Three motor drives sit at the top of an open-backed column, and 150 covers a year must close it there and come off with all cabling in place. From the column's centre line and the lower end of the space, the opening is 141 mm high and 150 mm wide between tappable lips 6 mm thick, with tray posts, 8 mm across corners, at +94 mm; a fixed cable panel fills -88 to -28 mm up to 47.5 mm. A beam closes the top and overhangs the column's back by 20 mm, and a cable tray crosses 40 mm behind it from 10 to 47 mm up; the drives reach from 60 to 132 mm and need their warm air let out.

How it comes off settles this cover. It has to draw back past the beam's 20 mm overhang, rise 50 mm until its lower edge is above the tray, and then come away. A flat sheet does that easily in the 40 mm gap, so I use 2 mm aluminium with no folds.

The outline is 176 x 140 mm, 2 mm short of the posts at the side. A notch at the lower left leaves 1 mm round the cable panel, so the cables stay where they are.

All four M4 screws lie above the tray, at 60 and 128 mm, where a driver reaches them. The leg below them, beside the notch, simply lies against the lip.

Two groups of six 3 x 18 mm slots are centred 115 mm up, beside the upper part of the drives, where the warm air gathers.

The model, in build123d:

```python
"""Drive lid. A plain cover, notched for the cable panel; it lifts out over the tray. Its origin is on the column's back and centre line, 70.5 mm above the lower end of the space."""

from build123d import *

SIDES = (-1, 1)
CLEAR = {3: 3.4, 4: 4.5, 5: 5.5, 6: 6.6, 8: 9}
DECK_T = 8
DECK_Z = 115
FRAME_TOP = DECK_Z - DECK_T
COLUMN_X = 250
COLUMN_Y = 310
COLUMN_D = 80
COLUMN_TOP = 413
COLUMN_BACK = COLUMN_Y + COLUMN_D / 2
LID_W, LID_T, LID_SCREW_X, LID_GAP = 176, 2, 82, 0.5
INLET_PANEL_TOP, SOCKET_PANEL_TOP, FOOT_PANEL_SCREW_Z = 170, 156, (120, 144)  # a fixed panel at the foot of each column
PANEL_W = 60
PANEL_Z0 = 272
PANEL_Z1 = 320
LIDS = dict(inlet=(-1, FRAME_TOP, INLET_PANEL_TOP, FOOT_PANEL_SCREW_Z), supply=(-1, INLET_PANEL_TOP, COLUMN_TOP, (182, 260, 400)),  # column, from, to, heights of the screws
            socket=(1, FRAME_TOP, SOCKET_PANEL_TOP, FOOT_PANEL_SCREW_Z), controller=(1, SOCKET_PANEL_TOP, PANEL_Z0, (182, 260)), drive=(1, PANEL_Z0, COLUMN_TOP, (332, 400)))


def local(points, origin):
    return [Vector(p) - Vector(origin) for p in points]


LID_SCREWS = {name: [(s * COLUMN_X + u * LID_SCREW_X, COLUMN_BACK, z) for u in SIDES for z in heights] for name, (s, _, _, heights) in LIDS.items()}
LID_AT = {name: (s * COLUMN_X, COLUMN_BACK, (z0 + z1) / 2) for name, (s, z0, z1, _) in LIDS.items()}


def rect(us, vs, radius=0, mode=Mode.ADD):
    """A rectangle between two u and two v of the open sketch."""
    with Locations((sum(us) / 2, sum(vs) / 2)):
        size = [abs(b - a) for a, b in (us, vs)]
        RectangleRounded(*size, radius, mode=mode) if radius else Rectangle(*size, mode=mode)


def flat(points, origin, axes="XY"):
    """Points of the product as places in a sketch."""
    return [(getattr(p, axes[0]), getattr(p, axes[1])) for p in local(points, origin)]


def lid_outline(name):
    """A lid or panel with its screw holes; together they close each column from the frame to the beam."""
    _, z0, z1, _ = LIDS[name]
    with BuildSketch() as lid:
        RectangleRounded(LID_W, z1 - z0 - 2 * LID_GAP, 2)
        with Locations(*flat(LID_SCREWS[name], LID_AT[name], "XZ")):
            Circle(CLEAR[4] / 2, mode=Mode.SUBTRACT)
    return lid.sketch


def vents(x, z):
    with Locations((x, z)):
        with GridLocations(7, 0, 6, 1):
            SlotOverall(18, 3, rotation=90, mode=Mode.SUBTRACT)


at = LID_AT["drive"]
with BuildPart() as lid:
    with BuildSketch(Plane.XZ):
        add(lid_outline("drive"))
        rect((-LID_W, PANEL_W + 2 * LID_GAP - LID_W / 2), (-at[2], PANEL_Z1 + LID_GAP - at[2]), 2, Mode.SUBTRACT)
        for s in SIDES:
            vents(s * 35, 45)
    extrude(amount=-LID_T)

result = lid.part
```
